- The upright on the free side of a framed mirror door, 1,564 high and 16 thick.
- Datum: the door's free edge and mid-height.
- The visible mirror begins 65 in. Glass and backing together, with the 0.5 foam tape between them and a 0.1 glue line, are 6.6 thick, up to 7.1 with thick sheets. They reach 17 past that line; only the backing may be glued.
- Top and bottom rails, 65 high, end in tenons 7 thick, 17.5 long and 47 high, centred in the thickness.
- Front: a handle plate 32.5 in, at mid-height, with 3 x 16 screws 32 above and below; the plate is 3 thick.
- Back: a 6 mm closing strip, held by seven 3 x 16 screws 12 in, every 225 from -700 to +650.
- Loads: 300 N down on the stile; 100 N sideways on the handle.
- Heated bedroom, touched daily. 3,000 a year.

One groove can hold both the mirror and the rail tenons. It is 7.2 wide, 18 deep and runs the full length, so a disc cutter can run straight through. It takes the thickest pack and leaves lips of 4.4 mm. The tenons stop 0.5 short of its bottom, and each has 2 x 47 x 17.5 = 1,645 mm² of glue face. The glued backing helps the two corners carry the 300 N; that is to be tested.

The stile is pine, 65 x 16, with its grain upright, routed and lacquered; the groove stays bare for glue. The outer front edges, long side and both ends, have a 4 mm radius for the hand.

All screw holes are 2 mm pilots. Those for the handle are 13.5 deep, since the screws enter 13, and stop 2.5 short of the back. Those for the strip are 11 deep for 10 mm of screw, and lie outside the groove.

CAD program (CadQuery, mm):

```python
"""Mirror handle stile. Its origin is the middle of its back; the door's free edge is at x = 32.5."""

import cadquery as cq

FLOOR_Z, LINTEL_Z = 310, 1810  # bottom and top of the wardrobe's opening, from the ground
EDGE_R = 4  # rounding of the outer front edges
PILOT = {3: 2, 3.5: 2.3, 4: 2.6}  # by screw size
DOOR_H = 1564
DOOR_T = 16
DOOR_Z = 1085
FRAME_W = 65
GROOVE_DEEP = 18
MIRROR_GROOVE_W = 7.2  # takes the tape and both sheets at their thickest
CLOSER_SCREW_IN = 12
CLOSER_Z = (FLOOR_Z + LINTEL_Z) / 2 - DOOR_Z
CLOSER_SCREWS = [225 * k for k in range(-3, 4)]
HANDLE_SCREWS = (-32, 32)


def stile(inward, groove):
    """Grooved toward the door's middle and rounded on its three outer front edges."""
    slot = cq.Workplane(origin=(inward * FRAME_W / 2, -DOOR_T / 2, 0)).box(
        2 * GROOVE_DEEP, groove, DOOR_H
    )
    return (
        cq.Workplane(origin=(0, -DOOR_T / 2, 0))
        .box(FRAME_W, DOOR_T, DOOR_H)
        .faces("<Y")
        .edges()
        .filter(lambda e: inward * e.Center().x < 1)
        .fillet(EDGE_R)
        .cut(slot)
    )


hand = 1
back_screws = [(CLOSER_Z + z, FRAME_W / 2 - CLOSER_SCREW_IN) for z in CLOSER_SCREWS]

result = (
    stile(-hand, MIRROR_GROOVE_W)
    .copyWorkplane(cq.Workplane("XZ", origin=(0, -DOOR_T, 0)))
    .pushPoints([(0, z) for z in HANDLE_SCREWS])
    .hole(PILOT[3], 13.5)
    .copyWorkplane(cq.Workplane("ZX"))
    .pushPoints(back_screws)
    .hole(PILOT[3], 11)
)
```
